We need the removable side of a child's gripper frame, ten a year. Datum: knuckle axis, x forward, z up, in mm. 

- Two 3.96 pins locate it, at (−11, −39) and (−29.5, −11.5).
- 2.2 tapping screws: (−217, −13), (−121, −11.5), (−63, −10.5). The rear one passes 27 N along the beam.
- M3 screws pass at (−131, −11.5) and (−111, −11.5).
- Spacer pegs, 3 across and 1.7 long: (−217, −2.6), (−138, −13). Spacer lengths scatter by 0.4.
- Finger hubs of radius 8 turn in its plane about the datum.
- The knuckle housing stands in its plane from x −22.5 forward: as far as x −14 it reaches down to z −12.5, and as far as x −11.5 down to z −9.7. The plate must come off past it.
- The thumb's lever turns inside about (−11, −39), 20° forward and 3° back. The plate must keep in its three 2 mm pins, at (−20, −30.5), (−23, −25.6) and (−21, −19.7).
- The rear spacer's hood reaches 0.9 into the plate, from x −187 to −167.8 and up to z −12.
- A moving carrier needs the top open down to z −4, from x −66 to −22.5. Its two 2 mm pins, at (−37, −8.5) and (−52, −8.5), reach 1.5 into the plate, move 0.7 forward and must stop 5.4 back.
- Wires at 90 °C run inside at z −3.6. They need air, and fingertips must stay out. Their 1.3 thick cover reaches 1.1 into the plate above z 2, from x −218.8 to −113.5.

The plate is long, flat and full of openings, and ten a year won't pay for a mould. I print it flat in PA12, 3 mm thick, and ream only the two pin seats to 4 mm, because those alone locate it.

Everything else must allow for the spacers' scatter. The peg sockets are blind slots, 3.2 × 4.2 mm, and the two front screws pass through slots of 2.4 × 3.4 mm, all lying along the beam. The rear screw gets a round 2.4 mm hole, since it has to pass the 27 N; its pilot is drilled through it at assembly.

The two M3 screws pass through slots of 3.2 × 4.2 mm along the beam, which give a screw 0.6 mm each way. Round 3.2 mm holes would give it 0.1 mm, and the spacer's own 3.2 mm holes give as much again: 0.2 mm short of the 0.4 mm.

The recess for the rear spacer's hood leaves 0.6 mm at each end, as the slots do, and so runs from x −187.6 to −167.2. The 0.2 mm that printed faces need to slide would be half of the 0.4 mm.

The carrier's pins run in blind slots 2.2 mm wide and 1.8 mm deep, which leaves 1.2 mm of skin outside. Pockets of the same depth save mass and give the wires air. Twenty-four slanted vents, 1.8 mm wide, let heat out and keep a fingertip out. A 9.2 mm radius clears the finger hubs by 1.2 mm.

The model, in CadQuery:

```python
"""Far plate: the removable side, laid flat.

From the knuckle axis, x is the brief's x and y is the brief's z. The inner face lies on z = 0, the outer face on z = -3.
The yoke is the brief's moving carrier, and the guard is the cover of the wires.
"""

from math import acos, atan2, cos, degrees, dist, radians, sin, sqrt, tan
import cadquery as cq

CLOSED, OPEN = -6, 45  # knuckle angles: the thumb 1 mm in between the middle fingers, and 53 mm open
LEAD_IN = 0.3
PRINT_PLAY = 0.2  # a side, between printed faces that slide or are bonded
STACK_PLAY = 0.4  # where the tolerances of several printed pieces add up
PLATE_T = 3
GAP = 11  # between the plates
INNER = GAP / 2
REAR_X = -220
BEAM_TOP, BEAM_BOTTOM = 4.5, -15.5
BEAM_MID = (BEAM_TOP + BEAM_BOTTOM) / 2
NOTCH_X, NOTCH_FLOOR, NOTCH_R = -66, -4, 1
SEAT_Z = -6.5  # top of the palm, before the room for the knuckle housing is cut
THUMB_PIVOT, LOBE_R = (-11, -39), 8
HEEL_ANGLE, HEEL_R, NECK_R = 52, 4, 4
PALM_FRONT = [(-7.5, -32.5), (-3.8, -16), (1, -9)]
PALM_WEB, PALM_WEB_R = [(-6, -33), (-5, -22.5), (-0.5, -13.7), (4.5, -10.4)], 0.8  # the far plate's fuller front edge
REAR_PIN, PALM_PIN_D = (-29.5, -11.5), 4
ROOT_ROOM_R = 9.2  # clears the roots of the middle fingers
VENT_X, VENT_PITCH, VENT_RISE = -76, 5.2, 4.5
VENT_L, VENT_W, VENT_ANGLE = 6, 1.8, 53
VENT_PLACES = [*range(5), *range(15, 22)]  # in each row, five in front and seven at the rear
MOUNT_D = 3.2
MOUNT_PITCH = 20
MOUNT_X = -131
MOUNT_Z = -11.5
MOUNT_HOLES = [(MOUNT_X + k * MOUNT_PITCH, MOUNT_Z) for k in (0, 1)]
POCKET_DEPTH, POCKET_TOP, POCKET_R = 1.8, 0.9, 1  # lighten the plates from inside, and leave air round the hot wires
POCKETS = [((-213.5, -190), (-10, POCKET_TOP)), ((-193, -141.5), (-14, POCKET_TOP)), ((-151, -135), (-10, 0)),
           ((-151, -110), (-8, POCKET_TOP)), ((-113, -70), (-8, 1.5)), ((-106, -70), (-12.5, 0))]
PALM_POCKET, PIN_LAND_W = [(-37, BEAM_BOTTOM), (-11, -14.3), (-11, -33.5), (-15, -33.5), (-17, -41)], 1.5
PEG_D = 3
PEG_DEPTH = 2
PEG_SOCKET, SLOT_FLOAT = PEG_D + PRINT_PLAY, 1  # a slot is this much longer than wide, and takes up the prints' scatter in length
REAR_TIE, MID_TIES = (REAR_X + 3, -13), [(MOUNT_X + MOUNT_PITCH / 2, MOUNT_Z), (NOTCH_X + 3, -10.5)]
REAR_PEGS = [(REAR_X + 3, -2.6), (-138, -13)]
DOWEL_D = 2
CHEEK_REAR = -22.5
CHEEK_BOTTOM = -9.7
BRIDGE_FRONT = -11.5
GUSSET_FRONT, GUSSET_Z = -14, -12.5
LINK_EYE, SPRING_EYE, ROD_EYE = (-9, 8.5), (-12, 13.4), (-10, 19.3)
PULL_CRANK, PULL_ANGLE, PULL_LINK_L = 5.2, 74, 15
COUPLING_CRANK, COUPLING_ANGLE = 6.5, -29
ROD_Z = 1.5
LEG_X = -37
TAIL_L = 15
GUIDE_Z = -8.5
GUIDE_SLOT_W = 2.2
GUIDE_PINS = [(LEG_X - k * TAIL_L, GUIDE_Z) for k in (0, 1)]
OVERTRAVEL = 1.3  # of the yoke, from the open hand to the end of those slots
STOP_SPARE = 0.8
GUARD_T, GUARD_Z, GUARD_FRONT, GUARD_IN = 1.3, 2, -113.5, 1.1
GUARD_REAR, GUARD_PLAY = REAR_X + 1.2, 0.3
BOARD_HOLE_D = 2.4
SOCKET_AT = (-12.3, 1.5)
XH_PITCH = 2.5
XH_END = 2.45
ROOF_T = 0.8
HOOD_X, HOOD_TOP, HOOD_HALF = (-187, -167.8), -12, XH_PITCH / 2 + XH_END + STACK_PLAY + ROOF_T  # over the wire socket and its plug


def polar(r, angle, centre=(0, 0)):
    return (centre[0] + r * cos(radians(angle)), centre[1] + r * sin(radians(angle)))


def heading(a, b):
    return degrees(atan2(b[1] - a[1], b[0] - a[0]))


def on_thumb(eye, angle=0):
    """Where a point of the thumb lies once the thumb has opened by that angle."""
    return polar(dist((0, 0), eye), heading((0, 0), eye) - angle, THUMB_PIVOT)


COUPLING_PIN = polar(COUPLING_CRANK, COUPLING_ANGLE)
COUPLING_LINK_L = dist(COUPLING_PIN, on_thumb(LINK_EYE))


def thumb_angle(knuckle):
    """The four-bar of crank, coupling link and thumb lever."""
    pin, lever = polar(COUPLING_CRANK, COUPLING_ANGLE + knuckle), dist((0, 0), LINK_EYE)
    span = dist(pin, THUMB_PIVOT)
    return heading((0, 0), LINK_EYE) - heading(THUMB_PIVOT, pin) - degrees(acos((span**2 + lever**2 - COUPLING_LINK_L**2) / (2 * span * lever)))


def crosshead_x(knuckle):
    x, z = polar(PULL_CRANK, PULL_ANGLE + knuckle)
    return x - sqrt(PULL_LINK_L**2 - (z - ROD_Z) ** 2)


CLOSE_STROKE, OPEN_STROKE = (crosshead_x(0) - crosshead_x(a) for a in (CLOSED, OPEN))  # 4.5 mm in all, 2.9 % of a wire's free length of 155 mm
YOKE_TRAVEL = OPEN_STROKE + OVERTRAVEL


def rounded_block(xs, zs, r, depth):
    """A block with rounded corners, from the inner face down to that depth."""
    return (
        cq.Workplane()
        .moveTo(xs[0], zs[0])
        .rect(xs[1] - xs[0], zs[1] - zs[0], centered=False)
        .extrude(-depth)
        .edges("|Z")
        .fillet(r)
    )


def pin_land(eye):
    """A round-ended band along the path of a lever pin, as deep as the pockets."""
    r = dist((0, 0), eye)
    angles = [heading((0, 0), eye) - thumb_angle(a) for a in (CLOSED, 0, OPEN)]
    outer, inner = ([polar(r + side * PIN_LAND_W / 2, a, THUMB_PIVOT) for a in angles] for side in (1, -1))
    return (
        cq.Workplane()
        .moveTo(*outer[0])
        .threePointArc(outer[1], outer[2])
        .tangentArcPoint(inner[2], relative=False)
        .threePointArc(inner[1], inner[0])
        .tangentArcPoint(outer[0], relative=False)
        .close()
        .extrude(-POCKET_DEPTH)
    )


def bore(d, length):
    """A bore along z, centred on the origin, with a lead-in at each mouth."""
    r, h = d / 2, length / 2
    return (
        cq.Workplane("XZ")
        .polyline([(0, -h), (r + LEAD_IN, -h), (r, LEAD_IN - h), (r, h - LEAD_IN), (r + LEAD_IN, h), (0, h)])
        .close()
        .revolve(360, (0, 0, 0), (0, 1, 0))
    )


def edge_at(x, z):
    return cq.selectors.NearestToPointSelector((x, z, -PLATE_T / 2))


heel = polar(LOBE_R, 270 - HEEL_ANGLE, THUMB_PIVOT)
crook = (heel[0] - (BEAM_BOTTOM - heel[1]) / tan(radians(HEEL_ANGLE)), BEAM_BOTTOM)
stops = (-YOKE_TRAVEL, STOP_SPARE - CLOSE_STROKE)

lobe = cq.Workplane().moveTo(*THUMB_PIVOT).circle(LOBE_R).extrude(-PLATE_T)
web = (
    cq.Workplane()
    .moveTo(*PALM_WEB[0])
    .threePointArc(PALM_WEB[1], PALM_WEB[2])
    .polyline(
        [PALM_WEB[3], PALM_FRONT[-1], (THUMB_PIVOT[0], PALM_FRONT[1][1]), (THUMB_PIVOT[0], PALM_WEB[0][1])],
        includeCurrent=True,
    )
    .close()
    .extrude(-PLATE_T)
    .edges(">X")
    .fillet(PALM_WEB_R)
)
plate = (
    cq.Workplane()
    .polyline([(NOTCH_X, BEAM_TOP), (REAR_X, BEAM_TOP), (REAR_X, BEAM_BOTTOM), crook, heel, THUMB_PIVOT, PALM_FRONT[0]])
    .threePointArc(PALM_FRONT[1], PALM_FRONT[2])
    .polyline(
        [(PALM_FRONT[-1][0], SEAT_Z), (CHEEK_REAR, SEAT_Z), (CHEEK_REAR, NOTCH_FLOOR), (NOTCH_X, NOTCH_FLOOR)],
        includeCurrent=True,
    )
    .close()
    .extrude(-PLATE_T)
    .edges(edge_at(*crook))
    .fillet(HEEL_R)
    .edges(edge_at(NOTCH_X, NOTCH_FLOOR))
    .fillet(NOTCH_R)
    .union(lobe)
    .edges("|Z")
    .edges(edge_at(*PALM_FRONT[0]))
    .fillet(NECK_R)
    .union(web)
)

for row in (-1, 1):
    vents = [(VENT_X - k * VENT_PITCH, BEAM_MID + row * VENT_RISE) for k in VENT_PLACES]
    plate = plate.pushPoints(vents).slot2D(VENT_L, VENT_W, -row * VENT_ANGLE).cutBlind(-PLATE_T)

for xs, zs in POCKETS:
    plate = plate.cut(rounded_block(xs, zs, POCKET_R, POCKET_DEPTH))
palm = cq.Workplane().polyline(PALM_POCKET).close().extrude(-POCKET_DEPTH).edges("|Z").fillet(POCKET_R)
for eye in (LINK_EYE, SPRING_EYE, ROD_EYE):  # a land along the path of each lever pin keeps it in
    palm = palm.cut(pin_land(eye))
plate = plate.cut(palm)
for (x, z), way in zip(GUIDE_PINS, (1, -1)):  # the yoke is level with its front pin on the floor of one slot, and its rear pin on the roof of the other
    middle = z + way * (GUIDE_SLOT_W - DOWEL_D) / 2
    plate = plate.cut(
        rounded_block(
            (x + stops[0] - DOWEL_D / 2, x + stops[1] + DOWEL_D / 2),
            (middle - GUIDE_SLOT_W / 2, middle + GUIDE_SLOT_W / 2),
            DOWEL_D / 2,
            POCKET_DEPTH,
        )
    )

plate = (
    plate.moveTo(GUARD_REAR - PRINT_PLAY, GUARD_Z)  # groove of the guard
    .rect(GUARD_FRONT - GUARD_REAR + 2 * PRINT_PLAY, GUARD_T + GUARD_PLAY, centered=False)
    .cutBlind(-(GUARD_IN + PRINT_PLAY))
)
for p in (THUMB_PIVOT, REAR_PIN):
    plate = plate.cut(bore(PALM_PIN_D, PLATE_T).translate((*p, -PLATE_T / 2)))

plate = (
    plate.moveTo(HOOD_X[0] - PRINT_PLAY - STACK_PLAY, BEAM_BOTTOM)  # room for the hood of the rear spacer, and for its scatter along the beam
    .rect(HOOD_X[1] - HOOD_X[0] + 2 * (PRINT_PLAY + STACK_PLAY), HOOD_TOP - BEAM_BOTTOM, centered=False)
    .cutBlind(-(SOCKET_AT[1] + HOOD_HALF + PRINT_PLAY - INNER))
)

# it clears the gusset and the bridge of the housing, so it can be lifted off its pins
for front, bottom in ((GUSSET_FRONT, GUSSET_Z), (BRIDGE_FRONT, CHEEK_BOTTOM)):
    plate = plate.cut(
        rounded_block((CHEEK_REAR - PRINT_PLAY, front + PRINT_PLAY), (bottom - PRINT_PLAY, -PRINT_PLAY), 2 * PRINT_PLAY, PLATE_T)
    )

# the palm pins locate this plate, so its pegs, like its two middle screws and the M3 screws, lie in slots along the beam
result = (
    plate.moveTo(0, 0)
    .circle(ROOT_ROOM_R)
    .cutBlind(-PLATE_T)
    .pushPoints(MID_TIES)
    .slot2D(SLOT_FLOAT + BOARD_HOLE_D, BOARD_HOLE_D)
    .cutBlind(-PLATE_T)
    .pushPoints(MOUNT_HOLES)
    .slot2D(SLOT_FLOAT + MOUNT_D, MOUNT_D)
    .cutBlind(-PLATE_T)
    .pushPoints([REAR_TIE])  # round: this screw hands the plate its half of the wires' pull
    .circle(BOARD_HOLE_D / 2)
    .cutBlind(-PLATE_T)
    .pushPoints(REAR_PEGS)
    .slot2D(SLOT_FLOAT + PEG_SOCKET, PEG_SOCKET)
    .cutBlind(-PEG_DEPTH)
)
```
